We need a see-through guard for the upper end of a carton packing machine, 60 a year. It closes the opening between two posts whose facing sides are 1,750 mm apart. Two horizontal steel bars, 40 mm square, cross that opening with their centres 710 mm apart, and the guard lies flat against them. Measured from the middle of the opening, each bar has M5 threads at 0, ±330 and ±660 mm. A spacer sleeve 10 mm outside sits on each thread, under a 20 mm washer. The guard must catch a 1.25 kg glass bottle flung at 1.28 m/s. The hall is damp and runs from 5 to 40 °C.

The bottle brings ½ × 1.25 × 1.28² = 1 J. Polycarbonate takes that without splintering, where acrylic could crack at its holes. A flat 6 mm sheet, routed to outline with its holes in one set-up, needs no tooling.

The pane is 1,740 mm wide, which leaves 5 mm at each post. It is 746 mm high, so its edges run 18 mm past the bars' centres and stay within the bars' height. The corners have a 10 mm radius.

Polycarbonate grows about 53 millionths per kelvin more than steel. From 20 to 40 °C the outermost holes, 660 mm from the middle, move 0.7 mm. The ten holes are therefore 13 mm across, which gives 1.5 mm all round the sleeves, and the washers still cover them.

The model, in OpenSCAD:

```openscad
// End pane.

$fn = 96;

SLEEVE = [5.3, 10];  // spacer sleeve: bore, outside
POST = 150;
POST_X = 950;
INSIDE_X = POST_X - POST / 2;
BAR_ZS = [1350, 2060];
PANE_T = 6;
PANE_EDGE = 18;
PANE_XS = row(5, 330);
eps = 0.1;

function row(count, pitch) = [for (k = [0 : count - 1]) (k - (count - 1) / 2) * pitch];

// A rounded rectangle, t thick about the XY plane.
module slab(w, h, t, corner) {
    linear_extrude(t, center = true)
        offset(r = corner) offset(delta = -corner)
            square([w, h], center = true);
}

module end_pane() {
    half = (BAR_ZS[1] - BAR_ZS[0]) / 2;
    rotate([90, 0, 0])
        difference() {
            slab(2 * (INSIDE_X - 5), 2 * (half + PANE_EDGE), PANE_T, 10);
            for (x = PANE_XS, z = [-half, half])
                translate([x, z, 0])
                    cylinder(d = SLEEVE[1] + 3, h = PANE_T + 2 * eps, center = true);  // wide, for the pane to grow in the warm
        }
}

end_pane();
```
